- The cylinder of a piston pump that stands in a tank of molten glue.
- Datum: the tube's lower end face, on the pump's axis.
- Pump head: underside at 64 mm, with a 27.00 mm register bore 6.5 mm deep, then an M26 x 1.5 thread 12.5 mm deep.
- Foot valve: enters from below with an M22 x 1.5 thread 10 mm long; its 17.5 mm cage reaches up to 16 mm.
- Piston: 17.7 mm across, with a seal for an 18 mm bore. The seal runs between 26 and 78.2 mm and enters from above.
- The head guides the piston rod, so the bore must line up with the register.
- Pressure up to 70 bar at 180 to 220 °C.
- The tank's wall comes within 21.9 mm of the axis.
- 300 a year.

Alignment decides how this part is made. Thread, 26.96 mm pilot and reamed 18 mm bore are turned in one chucking, so the bore follows the register. The foot end comes second.

The stock is 303 stainless hexagon, 32 mm across flats. The flats take a spanner, and the corners, 18.5 mm from the axis, clear the tank wall.

The tube is 82 mm long: 64 mm of body, 6 mm of pilot and 12 mm of thread. A 30° lead-in at the top lets the seal enter uncut. The seal stops about 2.5 mm short of it.

Behind the open tip, the thinnest wall is at the thread relief, 23.9 mm over the 18 mm bore, or 2.95 mm. At 70 bar its hoop stress is 7 x 18 / 5.9 = 21 MPa. Round the M22 thread 5 mm remains, which gives 15 MPa.

The part in build123d (millimetres):

```python
"""Pump tube."""

import math
from typing import NamedTuple
from build123d import *

UP = Vector(0, 0, 1)
DOWN = -UP
NOZZLE_HEX = 17
TANK_AT = Vector(-650, 236, 210)
TANK_H = 160
TANK_POST_HEX = 14
HEAD_TOP = TANK_AT.Z + TANK_H
HEAD_SIZE = (82, 40, 54)
HEAD_LOW = HEAD_TOP - HEAD_SIZE[2]
TUBE_LOW = 252
TUBE_D = 32
TUBE_PILOT = (27, 6)
PUMP_BORE = 18
THREAD_L = 12
GUIDE_PLAY = 0.04
SEAL_TAPER = 30
CYLINDER_POST_HEX = 12
FILTER_HEX = 32


def facing(point, way):
    return Plane(point, z_dir=way).location


class Holes(NamedTuple):
    """Like holes: their mouths, the way into the metal, and their shape. A thread is drawn at its major diameter."""
    at: list
    way: Vector
    d: float
    depth: float
    through: bool = False
    pitch: float = 0
    reamed: bool = False
    flat: bool = False  # flat floor in place of the drill's point
    sink: tuple = None  # counterbore: diameter and depth
    cone: float = 0  # countersink or lead-in: diameter at the mouth
    taper: float = 45  # and half its angle

    @property
    def cone_depth(self):
        return (self.cone - self.d) / 2 / math.tan(math.radians(self.taper))

    @property
    def drill_d(self):
        return round(self.d - self.pitch + 0.001, 1) if self.pitch else round(self.d - (0.1 if self.d < 4.5 else 0.2 if self.d <= 13 else 0.5), 1) if self.reamed else self.d

    @property
    def drill_depth(self):
        return self.depth + (0 if self.through else 2 * self.pitch + self.reamed)


def hole(point, way, d, depth, **shape):
    return Holes([Vector(point)], way, d, depth, **shape)


def port(point, way, thread, depth, **shape):
    return hole(point, way, thread[0], depth, pitch=thread[1], **shape)


def drill(patterns):
    """Cuts the holes into the part that is being built."""
    for h in patterns:
        r, tip = h.d / 2, h.drill_d / 2
        mouth = [(h.sink[0] / 2, 0), (h.sink[0] / 2, h.sink[1]), (r, h.sink[1])] if h.sink else [(h.cone / 2, 0), (r, h.cone_depth)] if h.cone else [(r, 0)]
        floor = [(tip, h.depth), (tip, h.drill_depth)] if h.drill_depth > h.depth else []
        point = 0 if h.through or h.flat else tip / math.tan(math.radians(59))
        section = Face(Wire.make_polygon([(x, 0, z) for x, z in [(0, 0), *mouth, (r, h.depth), *floor, (0, h.drill_depth + point)]]))
        with Locations(*[facing(p, h.way) for p in h.at]):
            add(Solid.revolve(section, 360, Axis.Z), mode=Mode.SUBTRACT)


def hexagon(flats, length, at=(0, 0, 0), way=UP, mode=Mode.ADD):
    with BuildSketch(Plane(at, z_dir=way)) as outline:
        RegularPolygon(flats / 2, 6, major_radius=False)
    extrude(outline.sketch, length, dir=way, mode=mode)


def turn(profile, mode=Mode.ADD):
    """Revolves a profile of (diameter, z) about Z."""
    points = [(0, profile[0][1])] * bool(profile[0][0]) + [(d / 2, z) for d, z in profile] + [(0, profile[-1][1])] * bool(profile[-1][0])
    revolve(Face(Wire.make_polygon([(r, 0, z) for r, z in points])), Axis.Z, mode=mode)


def thread_end(d, pitch, tip, shoulder):
    """The profile of a threaded end, from its chamfered tip over the relief to the shoulder."""
    way, root, relief = math.copysign(1, shoulder - tip), round(d - 1.4 * pitch, 1), 2 if pitch <= 1 else 2.5
    return [(root, tip), (d, tip + way * (d - root) / 2), (d, shoulder - way * relief), (root, shoulder - way * relief), (root, shoulder)]


TUBE_THREAD = (26, 1.5)
FOOT_THREAD = (22, 1.5)
TUBE_L = HEAD_LOW - TUBE_LOW
TUBE_NECK = TUBE_L + TUBE_PILOT[1]
TUBE_PROFILE = [(TUBE_D - 1, 0), (TUBE_D + 6, 1.5), (TUBE_D + 6, TUBE_L - 1.5), (TUBE_D - 1, TUBE_L), (TUBE_PILOT[0] - GUIDE_PLAY, TUBE_L), (TUBE_PILOT[0] - GUIDE_PLAY, TUBE_NECK),
                *thread_end(*TUBE_THREAD, TUBE_NECK + THREAD_L, TUBE_NECK)[::-1]]
TUBE_HOLES = [port((0, 0, 0), UP, FOOT_THREAD, THREAD_L, flat=True), hole((0, 0, TUBE_NECK + THREAD_L), DOWN, PUMP_BORE, TUBE_NECK + THREAD_L, through=True, reamed=True, cone=PUMP_BORE + 1.5, taper=SEAL_TAPER)]
HEXAGONS = {"nozzle": NOZZLE_HEX, "tank post": TANK_POST_HEX, "stay": CYLINDER_POST_HEX, "tube": TUBE_D, "foot": 27, "seat": 12, "gland": 27, "filter plug": FILTER_HEX}  # bar, across flats
profile = TUBE_PROFILE
holes = TUBE_HOLES
flats = HEXAGONS["tube"]

with BuildPart() as part:
    turn(profile)
    if flats:
        hexagon(flats, profile[-1][1] - profile[0][1], (0, 0, profile[0][1]), mode=Mode.INTERSECT)
    drill(holes)

result = part.part
```
